Two folding blades swing on posts of a drone's propeller hub. A part is needed to keep them on.

- The posts are 3.8 mm across and stand 12.4 mm apart. Their tips are level, 0.2 mm above the blade roots, which are 7.6 mm wide.
- An M1.6 x 12 screw passes down each post into the motor. Its head is 3.2 mm across and 1.3 mm high. The motor's threads begin 7.9 mm below the post tips and are 3 mm deep.
- Each blade lifts with up to 1.1 N about 30 mm beyond its post, and tries to tip its root upward.
- It spins at up to 18,000 rpm, so it must be balanced, and nothing may stand out that could catch a finger or a lead.
- 200,000 a year; owners remove and refit it.

The screws set the thickness. With the heads bearing 1.6 mm above the post tips, a 12 mm screw reaches 12 - 1.6 - 7.9 = 2.5 mm into the motor's 3 mm of thread. The plate is 3 mm thick, so counterbores 3.5 mm wide and 1.4 mm deep also sink the 1.3 mm heads.

In plan it has two round ends of 7.6 mm, the width of the blade roots, joined by a 9.6 mm waist. A root that tips is therefore held right out to its edge: its inner edge bears down on the hub, 7.6 mm from the plate's outer rim, which so takes 1.1 N x (30 + 3.8) mm / 7.6 mm = 4.9 N. That is little for 3 mm of glass-filled nylon.

It rests on the post tips only, so tight screws do not pinch the blades. The upper edge is rounded by 0.7 mm. The shape is the same after half a turn, which keeps it balanced and lets the owner fit it either way. A 2 mm hole runs through the middle.

CAD program (FreeCAD, mm):

```python
"""Hub plate."""

import math
import FreeCAD as App
import Part
from FreeCAD import Vector

SHAFT_D = 2
PIVOT_R = 6.2
PLATE_T = 3
LOBE_D = 7.6
WAIST_D = 9.6
HEAD_SUNK = 1.4


def hub_plan(z, inset=0):
    lean = math.degrees(math.asin((WAIST_D - LOBE_D) / 2 / PIVOT_R))
    up = Vector(0, 0, 1)
    lobe_r, waist_r = LOBE_D / 2 - inset, WAIST_D / 2 - inset
    arcs = [
        Part.makeCircle(lobe_r, Vector(PIVOT_R, 0, z), up, lean - 90, 90 - lean),
        Part.makeCircle(waist_r, Vector(0, 0, z), up, 90 - lean, 90 + lean),
        Part.makeCircle(lobe_r, Vector(-PIVOT_R, 0, z), up, 90 + lean, 270 - lean),
        Part.makeCircle(waist_r, Vector(0, 0, z), up, 270 - lean, 270 + lean),
    ]
    edges = []
    for arc, after in zip(arcs, [*arcs[1:], arcs[0]]):
        edges += [arc, Part.makeLine(arc.valueAt(arc.LastParameter), after.valueAt(after.FirstParameter))]
    return Part.Wire(edges)


def rim_at(part, z):
    return [e for e in part.Edges if e.BoundBox.ZMin > z - 0.001 and e.BoundBox.ZMax < z + 0.001]


plate = Part.makeLoft([hub_plan(0), hub_plan(PLATE_T, PLATE_T * math.tan(math.radians(2)))], True, True)
plate = plate.makeFillet(0.7, rim_at(plate, PLATE_T))

holes = [Part.makeCylinder(SHAFT_D / 2, PLATE_T + 2, Vector(0, 0, -1))]
for x in (PIVOT_R, -PIVOT_R):
    bore = Part.makeCylinder(0.9, PLATE_T + 2, Vector(x, 0, -1))
    head = Part.makeCylinder(1.75, HEAD_SUNK + 1, Vector(x, 0, PLATE_T - HEAD_SUNK))
    holes += [bore, head]
for hole in holes:
    plate = plate.cut(hole)

result = plate
Part.show(result)
```
